Second wheel of a four-stage servo gear train. Heights are from the gear-room floor.

- Driver: 12 teeth, module 0.3, 20 degrees, shift +0.4, axis 8.4 mm away, teeth from z = 1.6 to 3.55. Ratio 3.67:1.
- On this wheel's own axis stands a fixed hood, 7 mm across and 4.7 high, with a bush flange to z = 5.0.
- The wheel's own pinion starts above that, at z = 5.2: 10 teeth, module 0.4, shift +0.4. Its first 2 mm are cut to 4.2 mm across to carry the wheel.
- Another pinion, 6.3 mm across, turns on the driver's axis from z = 4.15 upward.
- The wheel below reaches z = 1.6. All gears have up to 0.3 mm of end play.
- 0.16 N m at stall, 850 rpm, greased.
- 20,000 needed yearly.

The teeth have to mesh low down, while the pinion that carries the wheel only begins above the hood. So the wheel is a cup turned upside down over the hood.

Its 44 teeth, shifted -0.4, stand on a rim 1.5 mm thick from z = 2.2. That ends 0.45 mm under the neighbouring pinion, which the teeth would otherwise hit. Above the rim the cup is 9.6 mm across and passes the same pinion with 0.45 mm to spare. The 7.6 mm bore leaves 0.3 mm round the hood, and the wall is 1 mm.

The cup's floor is 2 mm thick, the full length of the pinion's shortened teeth. Its hole copies them 0.01 mm tight.

At stall the teeth carry 0.16 N m / 6.6 mm = 24 N on 1.35 mm of shared face, about 170 MPa at the root. That is too near aluminium's fatigue strength, so I use 16MnCr5, turned from both sides, broached, hobbed and case-hardened.

The model, in build123d:

```python
"""Wheel 2, built up from its underside, which runs 2.2 above the gear-room floor; HOOD_TOP, WHEEL_2_Z and PINION_2_Z are heights from that floor."""

import functools
import math
from collections import namedtuple
from build123d import *

LEAD_IN = 0.3
HOOD_TOP = 4.7
BUSH_FLANGE = 0.3
END_PLAY = 0.1
Gear = namedtuple("Gear", "module teeth shift")
WHEEL_2 = Gear(0.3, 44, -0.4)
PINION_2 = Gear(0.4, 10, 0.4)
PRESSURE_ANGLE, BACKLASH = 20, 0.015
TIP_CUT = 0.1  # modules off the tips of the pinions, which leaves them a land of 0.4 modules
STUB_2_D = 4.2
TIP_PRESS = 0.01
FLANK_PRESS = 0.01
WHEEL_2_W = 1.5
WHEEL_2_Z = 2.2
PINION_2_Z = HOOD_TOP + BUSH_FLANGE + 2 * END_PLAY
CUP_D, CUP_BORE, CUP_DEPTH, CUP_FLOOR = 9.6, 7.6, PINION_2_Z - WHEEL_2_Z, 2
UP = (Align.CENTER, Align.CENTER, Align.MIN)


def polar(radius, degrees):
    return radius * math.cos(math.radians(degrees)), radius * math.sin(math.radians(degrees))


def edges_at(builder, z):
    """The edges that lie flat at height z."""
    return ShapeList(e for e in builder.edges() if abs(e.bounding_box().min.Z - z) + abs(e.bounding_box().max.Z - z) < 1e-3)


def tip_d(gear):
    return gear.module * (gear.teeth + 2 + 2 * gear.shift - (2 * TIP_CUT if gear.shift > 0 else 0))


def root_d(gear):
    return gear.module * (gear.teeth - 2.5 + 2 * gear.shift)


@functools.cache
def toothed(gear, outside=None, thinning=BACKLASH):
    """The section of a spur gear with a tooth on +X, its tips cut to the diameter outside."""
    alpha = math.radians(PRESSURE_ANGLE)
    pitch, root, tip = gear.module * gear.teeth / 2, root_d(gear) / 2, (outside or tip_d(gear)) / 2
    base = pitch * math.cos(alpha)
    thickness = gear.module * (math.pi / 2 + 2 * gear.shift * math.tan(alpha)) - thinning

    def half_angle(radius):
        roll = math.acos(min(base / radius, 1))
        return math.degrees(thickness / (2 * pitch) + math.tan(alpha) - alpha - math.tan(roll) + roll)

    foot = max(base, root)
    radii = [foot + (tip - foot) * (k / 4) ** 1.5 for k in range(5)]
    step = 360 / gear.teeth
    with BuildLine() as tooth:
        for side in (-1, 1):
            flank = [polar(r, side * half_angle(r)) for r in radii]
            Spline(flank)
            if root < base:
                Line(polar(root, side * half_angle(foot)), flank[0])
        CenterArc((0, 0), tip, -half_angle(tip), 2 * half_angle(tip))
        CenterArc((0, 0), root, half_angle(foot), step - 2 * half_angle(foot))
    section = Face(Wire([edge.rotate(Axis.Z, k * step) for k in range(gear.teeth) for edge in tooth.edges()]))
    return section if section.normal_at().Z > 0 else -section


def stub_minor_d(pinion):
    """The drilled size of a wheel's hole, clear of the fillets at its pinion's roots."""
    return round(root_d(pinion) + 0.6 * pinion.module, 1)


def stub_hole(pinion, stub_d):
    """The splined hole of a wheel, tight on the flanks of its pinion's shortened teeth."""
    with BuildSketch() as hole:
        add(toothed(pinion, stub_d - TIP_PRESS, BACKLASH + FLANK_PRESS))
        Circle(stub_minor_d(pinion) / 2)
    return hole.face()


with BuildPart() as wheel:
    extrude(toothed(WHEEL_2), amount=WHEEL_2_W)
    Cylinder(CUP_D / 2, CUP_DEPTH + CUP_FLOOR, align=UP)
    chamfer(edges_at(wheel, CUP_DEPTH + CUP_FLOOR), LEAD_IN)
    Cylinder(CUP_BORE / 2, CUP_DEPTH, align=UP, mode=Mode.SUBTRACT)
    extrude(stub_hole(PINION_2, STUB_2_D), amount=CUP_DEPTH + CUP_FLOOR, mode=Mode.SUBTRACT)

result = wheel.part
```
